Low in the outer wall of our substation there is a port through which staff can lead a temporary cable. For the rest of the time it must be shut, and that is this part's job.

The port is 90 mm wide and 110 mm high with 10 mm corner radii. Its centre lies 290 mm above the ground. The wall around it is flat, coated sheet steel. On the port's upright centreline the wall has two 3.3 mm pilot holes for 4.2 mm tapping screws, 65 mm above and 65 mm below the centre.

The cover goes on from outside and must not come off without a tool. It has to keep out fingers and rain to IP23, from -45 to +40 °C. It carries no load beyond handling. One per station makes 60 a year.

A flat plate is enough, because the wall around the port is flat and nothing presses on the cover. It is laser-cut from 2 mm S235, 120 x 150 mm, so it laps the port by 15 mm at the sides and 20 mm above and below. Rain would have to creep behind that lap; there is no gasket, so IP23 remains to be tested.

The taller lap makes room for the screws. Their 4.5 mm holes stand 65 mm from the centre, 10 mm outside the port's edge and 10 mm inside the cover's. The screw heads therefore bear on metal backed by the wall. Two screws keep the cover from turning, and they need a screwdriver.

Corners have a 5 mm radius, and tumbling takes off the sharp edges, since people handle the plate. It is powder coated on its own, because it must come off the finished wall.

The model, in FreeCAD:

```python
"""Port cover."""

import FreeCAD as App
import Part
from FreeCAD import Vector

SKIN = 2
PORT_W = 90
PORT_H = 110
PORT_SCREWS = [(0, s * (PORT_H / 2 + 10)) for s in (-1, 1)]
CLEAR = {4: 4.5, 5: 5.5, 6: 6.6, 8: 9, 10: 11, 12: 13.5}
Y = Vector(0, 1, 0)

w, h = PORT_W + 30, PORT_H + 40
part = Part.makeBox(w, SKIN, h, Vector(-w / 2, -SKIN, -h / 2))
corners = [e for e in part.Edges if abs(e.CenterOfMass.y + SKIN / 2) < 1e-6]
part = part.makeFillet(5, corners)

holes = [Part.makeCylinder(CLEAR[4] / 2, SKIN + 2, Vector(x, -SKIN - 1, z), Y) for x, z in PORT_SCREWS]
part = part.cut(holes)

result = part
Part.show(result)
```
